The fixed core of a multicopter's outrunner motor bolts to a flat pod by four M4 screws from below, on a 35 mm circle; heights count from that face. It carries two 10 x 19 x 5 mm bearings, the lower at 0 to 5 mm, the upper at 25 to 30 mm on a 1 mm preload spring, and a stator with 24 mm bore from 14 to 29 mm. A magnet ring, 70 mm outside, turns from 12 mm up. Three phase leads go down in a 9 mm grommet for a 3 mm wall, 26.5 mm from the axis. The rotor pulls up with 80 N, its torque reaches 2 N m, and the windings need cooling air. It works in mist and dust, and 600 are needed a year.

Both bearing seats and the stator's seat must share one axis, so the piece is turned from 6061-T6, and its holes are milled afterwards.

The lower bearing enters from below against a 17 mm bore. The rotor's 80 N presses it onto that shoulder, at 1.4 MPa, so the press fit carries no thrust. The upper seat is 0.03 mm wider, so that its bearing can slide on the preload spring.

The stator is bonded on a 23.96 mm boss above a 27 mm shoulder. Over 24 x 15 mm of bond, 2 N m makes 0.15 MPa.

Air comes in below. A 42 mm foot lifts the 3 mm floor clear of the pod, and eight 9 mm holes open into that gap; one of them takes the lead grommet. The foot is 6 mm thick at the M4 threads. A rim 1.5 mm thick rises to 11 mm, 1 mm short of the magnet ring.

The part in CadQuery (millimetres):

```python
"""Motor base."""

from math import cos, radians, sin
import cadquery as cq

ARM_ANGLES = (45, 135, 225, 315)  # where the four M4 screws lie about the axis
MOTOR_D = 70
FOOT_D, FOOT_H, FLOOR_H, RIM_H, RIM_WALL = 42, 3, 6, 11, 1.5
MOTOR_PCD = 35
BASE_VENT_D = 9
BASE_VENT_R = 26.5
BASE_VENTS = 8
BOSS_D, BOSS_SHOULDER_D, BOSS_H, BOSS_BORE = 24, 27, 30, 17
STATOR_Z = 14
BEARING_D = 19
BEARING_W = 5
PRELOAD = (BEARING_D - 0.4, 16, 1)  # the lower bearing takes the thrust; the upper one slides in its seat on this wave spring


def lathe(profile):
    """Revolves a half section of (radius, height) about the Z axis."""
    return cq.Workplane("XZ").polyline(profile).close().revolve(360, (0, 0, 0), (0, 1, 0))


def polar(r, angle):
    a = radians(angle)
    return r * cos(a), r * sin(a)


MOTOR_HOLES = [polar(MOTOR_PCD / 2, a) for a in ARM_ANGLES]
BOSS_R = (BOSS_D - 0.04) / 2  # bond line under the stator
BASE_OUTSIDE = [(0, 0), (FOOT_D / 2, 0), (FOOT_D / 2, FOOT_H), (MOTOR_D / 2 - 1, FOOT_H), (MOTOR_D / 2, FOOT_H + 1), (MOTOR_D / 2, RIM_H),
                (BOSS_SHOULDER_D / 2, RIM_H), (BOSS_SHOULDER_D / 2, STATOR_Z), (BOSS_R, STATOR_Z), (BOSS_R, BOSS_H - 0.5), (BOSS_R - 0.5, BOSS_H), (0, BOSS_H)]
SEAT_R, FLOAT_R, FLOAT_Z = (BEARING_D - 0.01) / 2, (BEARING_D + 0.02) / 2, BOSS_H - BEARING_W - PRELOAD[2]  # M7 below, G7 above
BASE_INSIDE = [(0, 0), (SEAT_R + 0.3, 0), (SEAT_R, 0.3), (SEAT_R, BEARING_W), (BOSS_BORE / 2, BEARING_W), (BOSS_BORE / 2, FLOAT_Z),
               (FLOAT_R, FLOAT_Z), (FLOAT_R, BOSS_H - 0.3), (FLOAT_R + 0.3, BOSS_H), (0, BOSS_H)]
BASE_VENT_AT = [polar(BASE_VENT_R, k * 360 / BASE_VENTS) for k in range(BASE_VENTS)]

trough = (
    cq.Workplane("XY")
    .workplane(offset=FLOOR_H)
    .circle(MOTOR_D / 2 - RIM_WALL)
    .circle(BOSS_SHOULDER_D / 2)
    .extrude(RIM_H)
)
vents = cq.Workplane("XY").pushPoints(BASE_VENT_AT).circle(BASE_VENT_D / 2).extrude(FLOOR_H)
screw_holes = cq.Workplane("XY").pushPoints(MOTOR_HOLES).circle(4 / 2).extrude(FLOOR_H)

result = lathe(BASE_OUTSIDE).cut(lathe(BASE_INSIDE)).cut(trough).cut(vents).cut(screw_holes)
```
